- Joins the drive of a therapy arm to the swivelling base below it, and lets two accessory arms turn between them.
- Datum: the upright axis, and the top face of the upper accessory arm.
- The accessory arms are 13 thick each, with 56 mm bores, and must stay free to turn.
- The base is 75 across. Three M6 screws come up from it at radius 22.5, at 20°, 95° and 160°, and reach 11 mm into this part.
- The drive's post, 25 wide and 20 high, comes in from the front, centred 57 above the datum. Its end face stops 11.5 ahead of the axis.
- Two M6 screws of class 10.9 with 11 mm washers hold the post from the rear, 6.5 to each side, and need 12.5 mm of grip. Two 4 mm dowels, 5.5 above and below centre, stand 5 out of the post.
- Load: 200 N m, tipping the post downward at the front.
- In view, wiped clean; 100 a year.

The base, the arms' bores and the axis are all round, so the pedestal is turned from 6061-T6 bar, 75 mm across to match the base. At 100 a year, bar costs less than a casting with its pattern and machining.

The spigot below is 55.9 mm across and 26.4 long. That is 0.4 more than the two arms, so the three base screws clamp the spigot and leave the arms free. A 25 mm bore runs up its middle.

The socket for the post is milled from the front, 25.4 × 20.4 and 26 mm deep at its middle. Only 2.2 mm of metal lies above it, so the end face and the screws must take the moment: 200 N m over half the post's height, 10 mm, is 10 kN a screw. The floor is therefore 12.5 mm of solid metal. Two 11.5 mm tunnels, 36.5 deep from the rear, bring the heads and washers to it. The screws are class 10.9, tightened to about 14 kN; class 8.8 reaches only about 10 kN, which leaves nothing in hand.

Left open, the tunnels couldn't be wiped clean: behind each screw head lie 28 mm that no cloth reaches. Only 1.5 mm of metal parts the two tunnels, and the rear is round, so bought plugs with flat heads don't fit side by side. One plug printed in PA12, a piece of its own, closes both. Its two stems stand 13 apart and are 12 long and 11 across; three ribs on each, 0.4 proud, press into the 11.5 mm holes. Their common head, 28 × 15 with round ends and 1.5 thick, is curved to the 75 mm rear and laps 1.75 mm over the holes. The plug is vapour-smoothed, for raw printed PA12 is porous and holds dirt, and it prises off to reach the screws.

The model, in CadQuery:

```python
"""Pedestal. z = 0 is its shoulder, 0.4 above the upper arm's top face; the front is -y, and angles run from +x."""

from math import cos, radians, sin
import cadquery as cq

SIDES = (-1, 1)
PITCH = {3: 0.5, 4: 0.7, 5: 0.8, 6: 1, 8: 1.25, 10: 1.5, 12: 1.75}
CLEAR = {3: 3.4, 4: 4.5, 5: 5.5, 6: 6.6, 8: 9, 10: 11}
PEDESTAL_D, BASE_H, SIDE_ARM_T, PEDESTAL_H, SPIGOT_D = 75, 31, 13, 69, 56
AXIS_A_H, AXIS_A_AHEAD = 128, 108
SPIGOT_L = 2 * SIDE_ARM_T + 0.4
PEDESTAL_Z = BASE_H + SPIGOT_L
STACK_SCREWS = [(22.5 * cos(radians(a)), 22.5 * sin(radians(a))) for a in (20, 95, 160)]
DRIVE_POST, POST_FACE, POST_OFFSET, POST_SCREW, POST_PLAY, POST_GRIP = (20, 25, 43.5), 53, -14, 6.5, 0.4, 12.5
POST_PIN = 5.5
POST_PIN_HALF = 5

PEDESTAL = [(0, 22), (12.5, 22), (12.5, -SPIGOT_L), (SPIGOT_D / 2 - 0.8, -SPIGOT_L), (SPIGOT_D / 2 - 0.05, 0.75 - SPIGOT_L), (SPIGOT_D / 2 - 0.05, 0),
            (PEDESTAL_D / 2 - 0.5, 0), (PEDESTAL_D / 2, 0.5), (PEDESTAL_D / 2, PEDESTAL_H), (0, PEDESTAL_H)]
STUB_Z, STUB_Y = AXIS_A_H + POST_OFFSET - PEDESTAL_Z, POST_FACE + DRIVE_POST[2] - AXIS_A_AHEAD

r = PEDESTAL_D / 2
part = (
    cq.Workplane("XZ")
    .polyline(PEDESTAL)
    .close()
    .revolve(360, (0, 0, 0), (0, 1, 0))
    .faces(">Z")
    .edges()
    .fillet(3)
)

# Blind threads, drilled two and a half pitches deeper.
part = (
    part.copyWorkplane(cq.Workplane("XY", origin=(0, 0, -SPIGOT_L)))
    .pushPoints(STACK_SCREWS)
    .circle(6 / 2)
    .cutBlind(13)
    .pushPoints(STACK_SCREWS)
    .circle((6 - PITCH[6]) / 2)
    .cutBlind(13 + 2.5 * PITCH[6])
)

pedestal_socket = (
    cq.Sketch()
    .rect(DRIVE_POST[1] + POST_PLAY, DRIVE_POST[0] + POST_PLAY)
    .vertices()
    .fillet(4)
)
part = (
    part.copyWorkplane(cq.Workplane("XZ", origin=(0, STUB_Y, STUB_Z)))
    .placeSketch(pedestal_socket)
    .cutBlind(r)
)

part = (
    part.copyWorkplane(cq.Workplane("ZX", origin=(0, r, STUB_Z)))
    .pushPoints([(0, s * POST_SCREW) for s in SIDES])
    .cboreHole(CLEAR[6], 11.5, r - STUB_Y - POST_GRIP, 2 * r)  # one printed plug closes both tunnels
)

part = (
    part.copyWorkplane(cq.Workplane("ZX", origin=(0, STUB_Y, STUB_Z)))
    .pushPoints([(s * POST_PIN, 0) for s in SIDES])
    .circle(4.02 / 2)
    .cutBlind(POST_PIN_HALF + 1)
)

result = part
```
